We need a clear front for the control panel of a handheld fibre splicer, 3,000 a year. It lies flush in a recess whose floor is 81.6 x 93.6 mm, corners R1.65; the recess depth will follow your thickness. It is taped to a ledge. Datum: middle of the window's front edge, x right, y up the panel; the recess centre is (0, 46.5).

A display shows through an opening of 71.5 x 54.7 mm centred near (0, 61), and lies 1.8 mm below the ledge. A thumb may press there with 30 N.

Rubber keys come through (x, y, diameter): (-34, 18.7, 6.4), (-34, 7.6, 6.4), (-2, 13.3, 9.4), (9, 18.7, 7.4), (19.4, 18.7, 7.4), (29.8, 18.7, 7.4), (7, 7.3, 7), (15.7, 7.3, 7). Triangles of 4.2 mm circumradius, corners R1, point outward at (-13.4, 13.3), (-20, 18), (-26.6, 13.3), (-20, 8.6). One key is 13 x 7.5 mm, R1.2, at (28, 7.6).

Thickness is the real choice, because a thumb must not push the window onto the display. In 2 mm acrylic, 30 N at the middle of the opening bends it 0.3 to 0.6 mm, depending on how firmly the tape holds the edge. That leaves over 1 mm. At half the thickness the same formula gives eight times as much, but it no longer holds there, because the sheet stiffens as it stretches. It would still bend about 1.3 to 2.1 mm, and touch where the tape holds the edge loosely.

Acrylic is clear and cuts cleanly by laser, which also makes all thirteen key openings without a tool. The outline is 81 x 93 mm with 1.5 mm corners, so it drops into the recess with 0.3 mm a side.

Each opening follows its key with 0.2 mm all round, enough for the rubber to move without rubbing if the window is centred on the keys as it is taped. Pushed against a side of the recess, it would lie 0.3 mm off and press on them. The openings keep the keys' rounded corners, which also avoids sharp notches where acrylic would crack. The laser leaves stress in the cut edges, though, and the alcohol that fibres are cleaned with can crack them, first at the 1.3 mm web between the keys at (7, 7.3) and (15.7, 7.3). So the windows are annealed after cutting and before printing, two hours at 80 °C with slow cooling, and the panel is not wiped with alcohol. A black border printed on the back hides the tape and the ledge.

The part in CadQuery (millimetres):

```python
"""Window."""

import cadquery as cq

PLAY = 0.2
PANEL_W, PANEL_L, PANE = 81, 93, 2
ROUND_KEYS = [(-34, 18.7, 3.2), (-34, 7.6, 3.2), (-2, 13.3, 4.7), (9, 18.7, 3.7), (19.4, 18.7, 3.7), (29.8, 18.7, 3.7), (7, 7.3, 3.5), (15.7, 7.3, 3.5)]
ARROW_KEYS, ARROW_R = [(-13.4, 13.3, 0), (-20, 18, 90), (-26.6, 13.3, 180), (-20, 8.6, 270)], 4.2
SET_KEY, SET_SIZE = (28, 7.6), (13, 7.5)


window = (
    cq.Workplane("XY")
    .box(PANEL_W, PANEL_L, PANE, centered=(True, False, False))
    .edges("|Z")
    .fillet(1.5)
)

for u, w, radius in ROUND_KEYS:
    window = window.cut(cq.Workplane("XY").center(u, w).circle(radius + PLAY).extrude(PANE))

arrow = (
    cq.Workplane("XY")
    .polygon(3, 2 * (ARROW_R + 2 * PLAY))
    .extrude(PANE)
    .edges("|Z")
    .fillet(1 + PLAY)
)
for u, w, angle in ARROW_KEYS:
    window = window.cut(arrow.rotate((0, 0, 0), (0, 0, 1), angle).translate((u, w, 0)))

set_key = (
    cq.Workplane("XY")
    .center(*SET_KEY)
    .rect(SET_SIZE[0] + 2 * PLAY, SET_SIZE[1] + 2 * PLAY)
    .extrude(PANE)
    .edges("|Z")
    .fillet(1.2 + PLAY)
)
window = window.cut(set_key)

result = window
```
